A robot's metal fingertip needs a soft, grippy skin on its palm side and over its end, so that it can pinch small things against the thumb with up to 46 N. Seen from the side and measured from the tip joint as (toward the palm, toward the end), the metal is the outline round four circles: (0, 0) radius 2.4, (5.4, 3.2) radius 2.7, (3.5, 16.5) radius 4 and (-0.9, 22.5) radius 1.5. It has its full width of 14.4 mm from 8.2 mm on, and is rounded at the end with a radius of 7 mm in plan. A slot 5.2 mm wide is open toward the palm and ends at 8.5 mm. A hard nail on the back ends at 25.5 mm and must not touch first. Indoor use; 160 a year.

The skin has to follow a curve in side view and change thickness, which sheet can't do, so it is moulded in nitrile rubber and glued on.

Over the palm side it is 1.2 mm thick. Over the end it grows to 1.9 mm and reaches 25.9 mm from the joint. That is 0.4 mm past the nail, so rubber meets the object first in a pinch.

It is 9 mm wide and starts at 10.5 mm, 2 mm past the end of the slot. Beyond 23.3 mm it narrows to 6.5 mm, because the tip is rounded there and a wider pad would overhang further.

The palm side is straight up to 16.7 mm, so against a flat object about 9 x 6.2 mm takes the 46 N, roughly 0.8 MPa. A small thing of 5 x 5 mm presses with 1.8 MPa, which nitrile rubber still bears. The rubber stops 0.6 mm short of the back face, which leaves the nail's seat free.

CAD program (CadQuery, mm):

```python
"""Fingertip pad."""

import math
import cadquery as cq

TIP_PIN = (5.4, 3.2)
FINGERTIP = [(0, 0, 2.4), (*TIP_PIN, 2.7), (3.5, 16.5, 4), (-0.9, 22.5, 1.5)]
TIP_BACK = -2.4
PAD_THICK, PAD_NOSE = 1.2, (-0.5, 0.7)  # a pad thickens over the end of its tip, by this y and z, and stands proud of the nail
TIP_PAD = [(9, 10.5, 23.3), (6.5, 23.3, 30)]  # width, z from and to


def belt(circles):
    """The outline that runs anticlockwise round circles (u, v, radius)."""
    ways = [math.atan2(b[1] - a[1], b[0] - a[0]) - math.asin((b[2] - a[2]) / math.dist(a[:2], b[:2])) for a, b in zip(circles, circles[1:] + circles[:1])]
    arcs = []
    for (u, v, r), before, after in zip(circles, ways[-1:] + ways, ways):
        sweep = (after - before) % math.tau
        arcs.append([(u + r * math.sin(before + sweep * k / 2), v - r * math.cos(before + sweep * k / 2)) for k in range(3)])
    outline = cq.Workplane("YZ").moveTo(*arcs[0][0]).threePointArc(*arcs[0][1:])
    for start, middle, end in arcs[1:]:
        outline = outline.lineTo(*start).threePointArc(middle, end)
    return outline.close()


back = TIP_BACK + 0.6
end = max(FINGERTIP, key=lambda circle: circle[1])
nose = (end[0] + PAD_NOSE[0], end[1] + PAD_NOSE[1], end[2])

part = cq.Workplane("XY")
for width, z0, z1 in TIP_PAD:
    step = cq.Workplane("XY", origin=(0, back, z0)).box(width, 20 - back, z1 - z0, centered=(True, False, False))
    part = part.add(step) if not part.objects else part.union(step)

grown = [(u, v, r + PAD_THICK) for u, v, r in FINGERTIP[:-1] + [nose]]
result = (
    cq.Workplane(obj=part.val())
    .intersect(belt(grown).extrude(10, both=True))
    .cut(belt(FINGERTIP).extrude(10, both=True))
)
```
